Fixed core of a starter solenoid: it attracts the plunger and guides the switch rod. z = 0 at the case's shoulder, positive toward the cap. 200,000 a year.
- Case: 50 mm seat bore; its edge is staked over the core at z = 5.5.
- Plunger: 27 mm, with a section of 396 mm² at its 15 mm bore; stops at z = −8 with up to 400 N. Its 19.4 mm mouth narrows at 30° per side to 15 mm.
- Brass plunger guide: 27.26 mm bore, ends at z = −0.7, needs support.
- Rod sleeve: 6.8 mm. Its 10.6 mm spring seats at z = −11.
- Rubber pad: 16 mm, seats at z = 3.4; a 10 mm skirt dips to z = 1.3.
- Disc spring: 41.5 mm bore, seats at z = 5.5.
- Cap keys: 6.8 mm, at (−0.5, ±16.5), reach z = 0.4.
- Leads at −61°, 55° and 125°, the first two in 4.6 mm channels from radius 14.5 mm.

The core must carry flux, so it is soft C10C steel. It is cold forged, turned and zinc plated, with three notches milled in the rim; every outside step falls away from the flange.

A cone enters the plunger's mouth and shortens the gap at rest. It narrows from 19 to 13.2 mm over 5 mm. The 11 mm spring seat leaves 1.1 mm of wall at its tip.

The 27.2 mm boss supports the brass guide and stops the plunger. The flange is 6 mm thick. Where keys and notches leave least of it, at radius 15.4 mm, about 432 mm² remains, more than the plunger's 396 mm².

The rim is 50.06 mm for a press fit, with a lead-in below and a chamfer for staking above. A 41.1 mm hub centres the disc spring.

Notches 5 mm wide give the lead channels 0.2 mm each side. The 7 mm rod bore is 12 mm long, and wider steps behind it take pad and skirt.

The part in CadQuery (millimetres):

```python
"""Core."""

from math import radians, tan
import cadquery as cq

PLAY, TIGHT = 0.2, 0.06
SLOPE = tan(radians(30))  # of the pole cone
CASE_D = 56
NOSE_BORE = 28
CORE_SEAT = 50
STAKE = 0.5  # the edge of the case's seat is staked over the core's rim all round, and takes the plunger's blows
CORE_AT = 49.5
CONTACT_GAP = 2.5
FLANGE_T, BOSS_L, POLE_D, POLE_L = 6, 8, 19, 5
GUIDE_BORE, SEAT_D, SPRING_SEAT_L, BUSH_ROOM_D, BUSH_ROOM_L, PAD_SEAT_D = 7, 11, 2, 11, 5, 19
KEY_D = 7
KEY_X = -0.5
KEY_Y = 16.5
TUBE_T = 0.4
DISH_BORE = 41.5
DISH_FITTED = 0.9
DISH_SUNK = 0.5
KEYS = [(KEY_X, KEY_Y), (KEY_X, -KEY_Y)]
BOSS_D = NOSE_BORE - 2 * TUBE_T
BACK_AT = CORE_AT + FLANGE_T
DISH_AT = BACK_AT - DISH_SUNK
START_ANGLE = -61
END_ANGLE = 55
EARTH_ANGLE = 125
NOTCH_W, NOTCH_R, NOTCHES = 5, 16.8, (START_ANGLE, END_ANGLE, EARTH_ANGLE)
POCKET_H = 13
CAP_AT = DISH_AT + DISH_FITTED
HEAD_T = 4.5
BRIDGE_T = 3
BUSH_FLANGE_T = 2
PAD_T = 4
BRIDGE_AT = CAP_AT + POCKET_H - HEAD_T - CONTACT_GAP - BRIDGE_T
BUSH_AT = BRIDGE_AT - BUSH_FLANGE_T
PAD_AT = BUSH_AT - PAD_T


def lead_slot(width, angle, reach=CASE_D / 2):
    """Radial slot for the start of both windings, the pull-in end or the hold-in end."""
    return (
        cq.Workplane("XY")
        .center(reach, 0)
        .slot2D(2 * (reach - NOTCH_R) + width, width)
        .extrude(FLANGE_T)
        .rotate((0, 0, 0), (0, 0, 1), angle)
    )


def pole_outline():
    tip, boss = -BOSS_L - POLE_L, BOSS_D / 2
    return [(0, tip), (POLE_D / 2 - POLE_L * SLOPE, tip), (POLE_D / 2, -BOSS_L), (boss - 0.3, -BOSS_L), (boss, 1 - BOSS_L), (boss, 0)]


def rim_outline():
    """The core's rim: a lead-in, the press seat, and the chamfer that the case is staked onto."""
    rim, back = (CORE_SEAT + TIGHT) / 2, FLANGE_T - DISH_SUNK
    return [(rim - 0.3, 0), (rim, 0.8), (rim, back - STAKE), (rim - STAKE, back)]


hub = DISH_BORE / 2 - PLAY  # centres the disc spring
boss_corner = cq.selectors.BoxSelector(
    (-BOSS_D / 2 - 0.2, -BOSS_D / 2 - 0.2, -0.1),
    (BOSS_D / 2 + 0.2, BOSS_D / 2 + 0.2, 0.1),
    boundingbox=True,
)
core = (
    cq.Workplane("XZ")
    .polyline([*pole_outline(), *rim_outline(), (hub, FLANGE_T - DISH_SUNK), (hub, FLANGE_T), (0, FLANGE_T)])
    .close()
    .revolve(360, (0, 0, 0), (0, 1, 0))
    .edges(boss_corner)
    .fillet(0.5)
)
core = (
    core.faces(">Z")
    .workplane(origin=(0, 0, FLANGE_T))
    .cboreHole(GUIDE_BORE, BUSH_ROOM_D, BUSH_ROOM_L)
    .pushPoints([(0, 0)])
    .hole(PAD_SEAT_D, BACK_AT - PAD_AT)
    .pushPoints(KEYS)
    .hole(KEY_D, FLANGE_T + 2 * PLAY)
)
core = core.faces("<Z").workplane(origin=(0, 0, -BOSS_L - POLE_L)).hole(SEAT_D, SPRING_SEAT_L)
for angle in NOTCHES:
    core = core.cut(lead_slot(NOTCH_W, angle))

result = core
```
